Where a vacuum unit passes through a gripper's painted deck, wash water and dust must stay out. A stainless flange, 75 mm across, is drawn down on the deck by three M4 screws on a 62 mm circle, the first at 90 degrees. Its 44 mm hub reaches through a 45 mm hole. Design the seal between flange and deck. There is no pressure across it, but the paint is slightly uneven and some oil comes with the compressed air. The hall runs from -20 to 40 °C. Eight units per gripper call for 400 seals a year.

Oil in the air points to nitrile rubber. The shape is flat, so it is cut from sheet by laser; a moulding tool for 400 a year would buy nothing.

The thickness is the real choice. At 3 mm the screws can squeeze it by 0.4 mm, about 13%, which fills the unevenness of the paint. Rubber keeps its volume, so the ring spreads from 15 mm wide to about 17 mm: it closes on the hub and stands out some 1.5 mm round the rim, and neither does harm.

The outside follows the flange at 75 mm, and the inside follows the deck's hole at 45 mm, which keeps it 0.5 mm clear of the hub until the screws are tightened. The 4.5 mm screw holes leave 6.25 mm of rubber towards the opening and 4.25 mm towards the rim.

The part in FreeCAD (millimetres):

```python
"""Flange gasket."""

import FreeCAD as App
import Part
from FreeCAD import Vector
from math import cos, radians, sin

CLEAR = {3: 3.4, 4: 4.5, 5: 5.5, 6: 6.6, 8: 9, 10: 11, 12: 13.5, 16: 17}


def polar(r, angle):
    return r * cos(radians(angle)), r * sin(radians(angle))


def bolt_circle(d, count, start=0):
    return [polar(d / 2, start + k * 360 / count) for k in range(count)]


UNIT_FLANGE_D = 75
GASKET_T = 3
UNIT_HOLE = 45
UNIT_SCREWS = bolt_circle(62, 3, 90)

gasket = Part.makeCylinder(UNIT_FLANGE_D / 2, GASKET_T)
holes = [Part.makeCylinder(UNIT_HOLE / 2, GASKET_T + 2, Vector(0, 0, -1))]
for x, y in UNIT_SCREWS:
    holes.append(Part.makeCylinder(CLEAR[4] / 2, GASKET_T + 2, Vector(x, y, -1)))
gasket = gasket.cut(holes)

result = gasket
Part.show(result)
```
